Two windows in the back of a hollow beam, one at each end, need a lid: 800 a year, the same piece for both if possible. Behind one sits a stepper motor that must lose its heat; behind the other are cable connectors. Measured from the beam's end and its centre line, each window is 70.5 long, open at the end, and ±32 high. M4 threads lie at 25.5 and 53.5 from the end, ±38.5 high. The beam is 98 high, and a post stands against its end. The motor's axis is 35.5 from the end. Fingers must stay out. There is no load beyond handling.

With no load to carry, a flat lid of 2 mm 5052-H32 is enough. The laser cuts outline, holes and vents in one pass, and nothing needs bending.

The lid is 78 x 88 mm. It overlaps the window by 8 mm at its closed end and by 12 above and below, which gives the screws their land. At the beam's end it stops 0.5 mm short, so it never holds the post off.

Six slots, 44 x 4 mm, lie centred on the motor's axis and open about 1000 mm². At 4 mm they are too narrow for a finger. The lid is symmetrical about the beam's centre line, so the same piece turned half round fits the other window. Tumbling takes off the laser's edges before anodising.

The model, in CadQuery:

```python
"""Motor hatch. x runs along the beam from its middle, so the beam's end is at x = 227.5; y = 0 is the beam's centre line."""

import cadquery as cq

CLEARANCE = {3: 3.4, 4: 4.5, 5: 5.5, 6: 6.6}
LEAD_IN = 0.5
BASE_HALF = 227.5
VENT_W = 4
BELT_PITCH = 3
TEETH = 20
TENSIONER_TAIL = 35
JACK_GAP = 3.5
WINDOW_U = 157
HATCH_T = 2
HATCH_HALF = 44
HATCH_SCREWS = [(u, v) for u in (174, 202) for v in (-38.5, 38.5)]
X_BELT = 822

idler_u = -BASE_HALF + JACK_GAP + TENSIONER_TAIL
motor_u = idler_u + (X_BELT - TEETH * BELT_PITCH) / 2

hatch_start = WINDOW_U - 8
hatch_end = BASE_HALF - LEAD_IN

hatch = (
    cq.Workplane("XY", origin=(hatch_start, 0, 0))
    .box(hatch_end - hatch_start, 2 * HATCH_HALF, HATCH_T, centered=(False, True, False))
    .edges("|Z")
    .fillet(3)
)

screw_holes = (
    cq.Workplane("XY")
    .pushPoints(HATCH_SCREWS)
    .circle(CLEARANCE[4] / 2)
    .extrude(HATCH_T)
)

vents = (
    cq.Workplane("XY", origin=(motor_u, 0, 0))
    .rarray(1, 9, 1, 6)
    .slot2D(44, VENT_W)
    .extrude(HATCH_T)
)

result = hatch.cut(screw_holes).cut(vents)
```
